Two round connectors sit side by side on a motor's terminal box. The smaller one carries a marking that a fitter can see from above.

- Connector shell: 19 mm across. Distances run outward from the box's face.
- The connector's flange ends at 2.3 mm and the screw heads beside the shell end at 4.7 mm.
- Bayonet studs on the shell begin at 10.5 mm; the marking must stay clear of them.
- It must not come off when wiped or splashed.
- It is applied by hand at the end of assembly.
- 3,000 a year.

The free band between screw heads and studs is 5.8 mm wide, but the bayonet ring of the cable's plug grips the studs from the side toward the box and needs about 2 mm of it. That leaves 3.8 mm, so the label is a strip 3 mm wide. Placed from 5 to 8 mm, it clears the heads by 0.3 mm and leaves 2.5 mm before the studs, about 0.5 mm more than the ring needs. A strip 5 mm wide would leave only 0.5 mm there, and the ring would cover its outer edge and scrape it loose.

It covers 100° of the shell, about 16.6 mm round the curve. That shows its full width from above, yet leaves the ends apart, so it needs no overlap to line up by hand.

Polyester film 0.2 mm thick bends to the 9.5 mm radius and stands wiping. It is cut from the roll on a steel-rule die, curved to the shell and stuck on.

The model, in CadQuery:

```python
"""Connector label, about the shell's axis. z runs outward, and z = 0 is 5 mm out from the box's face; +x is up."""

import cadquery as cq

SIGNAL = dict(y=-22, flange=26.2, holes=20.8, shell=19, barrel=17.5, ring=9.2, places=7, pins=6, first=180)
LABEL_T = 0.2
TAG_W = 3  # ends short of the plug's bayonet ring
TAG_ARC = 100


film = (
    cq.Workplane("XZ")
    .moveTo(SIGNAL["shell"] / 2, 0)
    .rect(LABEL_T, TAG_W, centered=False)
    .revolve(TAG_ARC, (0, 0, 0), (0, 1, 0))
    .rotate((0, 0, 0), (0, 0, 1), -TAG_ARC / 2)
)

result = film
```
